Please design the moving front shell of a round floor robot; 100,000 a year. Datum: disc centre on the floor, front at -x.

It slides 4 mm back when struck, by 1.7 kg at 0.27 m/s. Outside it continues the silver top shell: radius 151.5 at z = 19.5, 150.7 at z = 68.5, then a flat chamfer to radius 143 at z = 71.2. The top shell begins at x = -1.5. It offers a flat shelf at z = 67, radius 136 to 143.4, with a wall at radius 136 above.

Two sensing levers press outward with 1 N each, 27 degrees either side of the front, z = 27 to 30, noses at radius 148.8. A trim strip comes up to z = 19.5, with holes for 2.6 tapping screws at radius 146.3, 36 and 80 degrees each side. Three round-ended panes, 17.5 high at z = 49, sit flush: one 98 long in front, two 48.5 long at x = -54.5.

The shell must slide, carry three panes and hide its fixings. I mould it in ABS, which takes silver paint and knocks, with a 2.5 mm wall that meets the lever noses.

The top lip reaches in to radius 140.5. It overlaps the shelf by 2.9 mm and stands 4.5 mm off the wall behind, so 0.5 mm remains after a full stroke. Six thin ribs under the lip rest on the shelf, and trap less grit than a whole ring would. The ends stop at x = -7, which leaves 1.5 mm to the top shell after the stroke.

Four 5.6 mm bosses take the trim's screws in 2.05 mm pilots, each tied to the wall by two 1.5 mm ribs, flush with the boss's sides. The space above them is undercut, so the mould needs four lifters there, and three slides for the windows. The window openings are 0.1 mm larger than the panes all round.

A slot parts each boss from the wall, so that it stays hidden. At radius 146.3 a round boss would touch the wall, and with a 4 mm rib the ABS would be 4.2 mm thick from pilot to paint; a rib behind a 2.5 mm painted wall should be 1.5 mm at most, so four sink marks would be likely to show in the silver. The slot is 2.7 mm wide and 1 mm deep between the ribs, with a 1.2 mm neck into the pilot. Only the ribs and the 1.3 mm cap over the pilot meet the wall. A single 1.5 mm rib, 8.5 mm high, would break as the screw is driven: 0.3 N m bends it at 94 MPa, and ABS yields at about 40. The pair, 4 mm apart between centres, takes the same twist at 7 MPa.

The neck costs the screw a fifth of its grip, but the ribs and the wall still close the ring round it. Without the neck, only 0.7 mm of ABS would stand between pilot and slot, and the slot's steel would be a lone 1 mm blade. With it, one core pin forms pilot and slot together; the pin must be keyed against turning.

CAD program (CadQuery, mm):

```python
"""Bumper."""

from math import cos, radians, sin, sqrt, tan
import cadquery as cq

SKIN = 2.5
DRAFT = 1.0
SIDES = LEFT, RIGHT = -1, 1
BOSS = 5.6
PILOT = 2.05
PILOT_DEPTH = 7.5
DISC_R, SHOULDER_R, SHOULDER_Z = 151.5, 150.7, 68.5
BRIM_R, CROWN_Z, DOME_R = 143.0, 73.5, 4450.0
BUMPER_Z = 19.5
BUMPER_X = -7.0
LIP_R = 140.5
SHELF_Z = 67.0
WINDOW_Z, WINDOW_H = 49.0, 17.5
FRONT_WINDOW, SIDE_WINDOW, SIDE_WINDOW_X = 98.0, 48.5, -54.5
TRIM_SCREW_R = 146.3
BOSS_SLOT = (TRIM_SCREW_R, 1.2), (TRIM_SCREW_R + 1.7, 2.7)  # neck and head: the radius where each begins, and its width
TRIM_ANGLES = (36, 80)
BUMPER_BOSS_Z = 28.0
SKID_ANGLES = (12, 50, 70)


def slope(height, draft=DRAFT):
    return height * tan(radians(draft))


def polar(r, angle):
    return r * cos(radians(angle)), r * sin(radians(angle))


def both(*places):
    """The places on the left and on the right."""
    return [(x, s * y) for x, y in places for s in SIDES]


def dome_z(r, sunk=0.0):
    return CROWN_Z - sunk - DOME_R + sqrt(DOME_R**2 - r * r)


def pad(angles, r, width, z0, z1, draft=DRAFT):
    """Radial bars from r out to the wall, drawn at z0, extruded to z1 and narrowing by the draft."""
    bars = cq.Workplane("XY")
    for angle in angles:
        for s in SIDES:
            a = s * (180 - angle)
            plane = cq.Plane(
                origin=(*polar((r + DISC_R) / 2, a), z0),
                xDir=(*polar(1, a), 0),
                normal=(0, 0, 1 if z1 > z0 else -1),
            )
            bars = bars.union(cq.Workplane(plane).rect(DISC_R - r, width).extrude(abs(z1 - z0), taper=draft))
    return bars


def at(places, solid):
    """Copies of a solid at the places."""
    return cq.Workplane("XY").pushPoints(places).eachpoint(lambda loc: solid.moved(loc), True)


def skin(sunk=0.0):
    """The silver outside, or a body that lies so far inside it: a wall, a flat chamfer and a shallow dome."""
    brim = BRIM_R - 0.2 * sunk
    return (
        cq.Workplane("XZ")
        .moveTo(0, BUMPER_Z)
        .lineTo(DISC_R - sunk, BUMPER_Z)
        .lineTo(SHOULDER_R - sunk, SHOULDER_Z - 0.7 * sunk)
        .lineTo(brim, dome_z(brim, sunk))
        .threePointArc((brim / 2, dome_z(brim / 2, sunk)), (0, dome_z(0, sunk)))
        .close()
        .revolve(360, (0, 0, 0), (0, 1, 0))
    )


TRIM_SCREWS = both(*[polar(TRIM_SCREW_R, 180 - a) for a in TRIM_ANGLES])
WINDOW_SPAN = (110.0, 160.0)


def make_bumper():
    # Skids that rest on the shell's step, and bosses for the trim's screws; a slot leaves two thin ribs to the wall, which don't sink the paint
    boss_h = BUMPER_BOSS_Z - BUMPER_Z
    boss = cq.Solid.makeCone(BOSS / 2, BOSS / 2 + slope(boss_h, 0.5), boss_h, cq.Vector(0, 0, BUMPER_Z))
    pilot_z = BUMPER_Z + PILOT_DEPTH - 0.3
    inside = (
        pad(SKID_ANGLES, LIP_R + 0.3, 1.4, CROWN_Z, SHELF_Z)
        .union(at(TRIM_SCREWS, boss))
        .union(pad(TRIM_ANGLES, TRIM_SCREW_R, BOSS, BUMPER_BOSS_Z, BUMPER_Z))
    )
    for r, w in BOSS_SLOT:
        inside = inside.cut(pad(TRIM_ANGLES, r, w, BUMPER_Z, pilot_z, 0.5))
    inside = inside.intersect(skin(1))

    lip_h = CROWN_Z + 1 - SHELF_Z
    lip = cq.Solid.makeCone(LIP_R, LIP_R + slope(lip_h), lip_h, cq.Vector(0, 0, SHELF_Z))

    side = (
        cq.Workplane("XZ", origin=(0, 160, 0))
        .polyline([
            (-160, BUMPER_Z),
            (BUMPER_X - 0.5, BUMPER_Z),
            (BUMPER_X, SHOULDER_Z - 1),
            (BUMPER_X - 1, CROWN_Z),
            (-160, CROWN_Z),
        ])
        .close()
        .extrude(320)
        .edges(cq.selectors.NearestToPointSelector((BUMPER_X - 0.5, 0, BUMPER_Z)))
        .fillet(1.5)
    )

    pilot = (
        cq.Workplane("XZ")
        .polyline([
            (0, BUMPER_Z),
            (PILOT / 2 + 0.3, BUMPER_Z),
            (PILOT / 2, BUMPER_Z + 0.3),
            (PILOT / 2, pilot_z),
            (0, pilot_z),
        ])
        .close()
        .revolve(360, (0, 0, 0), (0, 1, 0))
        .val()
    )

    front_window = (
        cq.Workplane("YZ", origin=(-WINDOW_SPAN[1], 0, WINDOW_Z))
        .slot2D(FRONT_WINDOW + 0.2, WINDOW_H + 0.2)
        .extrude(WINDOW_SPAN[1] - WINDOW_SPAN[0])
    )
    side_windows = (
        cq.Workplane("XZ", origin=(SIDE_WINDOW_X, WINDOW_SPAN[1], WINDOW_Z))
        .slot2D(SIDE_WINDOW + 0.2, WINDOW_H + 0.2)
        .extrude(2 * WINDOW_SPAN[1])
    )

    return (
        skin()
        .cut(skin(SKIN))
        .cut(cq.Workplane(obj=lip))
        .intersect(side)
        .union(inside)
        .cut(at(TRIM_SCREWS, pilot))
        .cut(front_window)
        .cut(side_windows)
    )


result = make_bumper()
```
